The play of a worm drive is set by moving the worm along its axis. This part holds the worm's bearings and moves with them. Distances are from the worm's middle, outwards.

- Housing bore: 72 mm, from 63.5 outwards.
- Two taper roller bearings, 62 mm outside, from 79 to 115.5. A ring nut M65 x 1.5, 10 long, presses on them from the worm's side.
- Shaft end with nut, 38 mm across, reaches 121.75.
- Cover from 134 to 150, with an M20 x 1.5 thread in its centre. A lock nut, 10 high, sits outside.
- Travel: 1.5 mm outwards and 4.5 inwards, set by key from outside without losing grease.
- Worm thrust in both directions: 9.3 kN rated, 18.5 kN peak, reversing.
- 120 pieces a year.

The part is a cup for the bearings with a threaded stem through the cover. Turning the stem screws cup and worm along, and the lock nut holds the setting. It is turned from C45, with outside and bearing seat ground, because the cup must slide without tilting.

The body is 71.97 mm in diameter and 62.5 long. It starts at 69 and ends 2.5 mm short of the cover, enough for the outward travel. The bearing seat leaves a 5 mm wall. An O-ring groove near the closed end keeps the grease in.

All thrust passes through the stem's root, 17.5 mm in diameter: 18,500 / 240 mm² = 77 MPa at peak. It reverses, so the thread runs out in a relief with 2 mm radii instead of a sharp groove. Bending of the cup's floor adds to the stress there, so the floor is 8.5 thick: about 160 MPa at the rated thrust, an estimate still to be tested. The shaft clears that floor by 1.25 mm. A 10 mm hexagon socket takes the key; it is 10 deep and ends far from the root.

The model, in CadQuery:

```python
"""Tilt cartridge. z = 0 is its open end, 69 from the worm's middle, and z runs outwards."""

import math
import cadquery as cq

DRILL_POINT = 140
LEAD_IN = 0.8
SLIP = 0.05  # comes off a spigot
CLOSE = 0.03  # comes off a ground slide or a bonded seat
GROOVE_W = 4
GROOVE_DEPTH = 2.4
SET_IN = 4.5
SET_OUT = 1.5
COVER_SPIGOT, STEM_D, STEM_NUT, STEM_KEY, STEM_KEY_DEPTH = 3, 20, (20, 30, 10), 10, 10
RELIEF_W = 3
RELIEF_DEPTH = 1.25
RING_NUT_T = 10
RING_THREAD_L = 8
NUT_ROOM = 7.5
STEM_ROOT_R = 2  # the stem takes the worm's thrust both ways, so its thread relief is round

taper_od, taper_t = 62, 18.25
nose, cover_bore, ring_thread, cup_clear = 69, 72, 65, 47
face, cover_t = 137, 13

pair_end = RING_NUT_T + 2 * taper_t  # from the cartridge's nose
cartridge_l = face - COVER_SPIGOT - SET_OUT - 1 - nose
stem_end = face + cover_t + STEM_NUT[2] + SET_IN + 0.5 - nose
cartridge_groove = cartridge_l - 7


def point_h(d):
    return d / 2 / math.tan(math.radians(DRILL_POINT / 2))


def turned(points):
    """A turned piece from the (radius, z) points of its half section."""
    return cq.Workplane("XZ").polyline(points).close().revolve(360, (0, 0, 0), (0, 1, 0))


body_r = (cover_bore - CLOSE) / 2
thread_r = ring_thread / 2
relief_r = (ring_thread + 0.4) / 2
cup_r = taper_od / 2
clear_r = cup_clear / 2
relief_end = RING_THREAD_L + RELIEF_W
bore_end = pair_end + NUT_ROOM

body = turned([
    (body_r - LEAD_IN, 0),
    (body_r, LEAD_IN),
    (body_r, cartridge_l - LEAD_IN),
    (body_r - LEAD_IN, cartridge_l),
    (0, cartridge_l),
    (0, bore_end),
    (clear_r, bore_end),
    (clear_r, pair_end + LEAD_IN),
    (clear_r + LEAD_IN, pair_end),
    (cup_r, pair_end),
    (cup_r, relief_end + LEAD_IN),
    (cup_r + LEAD_IN, relief_end),
    (relief_r, relief_end),
    (relief_r, RING_THREAD_L),
    (thread_r, RING_THREAD_L - (relief_r - thread_r)),
    (thread_r, LEAD_IN),
    (thread_r + LEAD_IN, 0),
])

root_r = STEM_D / 2 - RELIEF_DEPTH
low, high = cartridge_l, cartridge_l + RELIEF_W
stem = turned([
    (0, low),
    (root_r, low),
    (root_r, high),
    (STEM_D / 2, high + RELIEF_DEPTH),
    (STEM_D / 2, stem_end - LEAD_IN),
    (STEM_D / 2 - LEAD_IN, stem_end),
    (0, stem_end),
])

cartridge = body.union(stem).edges(cq.selectors.RadiusNthSelector(0)).fillet(STEM_ROOT_R)

ring_groove = (
    cq.Workplane("XY", origin=(0, 0, cartridge_groove - GROOVE_W / 2))
    .circle(cover_bore)
    .circle(cover_bore / 2 - GROOVE_DEPTH)
    .extrude(GROOVE_W)
)

pin_end = stem_end - STEM_KEY_DEPTH - 2
pin_hole = turned([
    (0, stem_end),
    (STEM_KEY / 2, stem_end),
    (STEM_KEY / 2, pin_end),
    (0, pin_end - point_h(STEM_KEY)),
])

key_socket = (
    cq.Workplane("XY", origin=(0, 0, stem_end))
    .polygon(6, (STEM_KEY + SLIP) / math.cos(math.radians(30)))
    .extrude(-STEM_KEY_DEPTH)
)

result = cartridge.cut(ring_groove).cut(pin_hole).cut(key_socket)
```
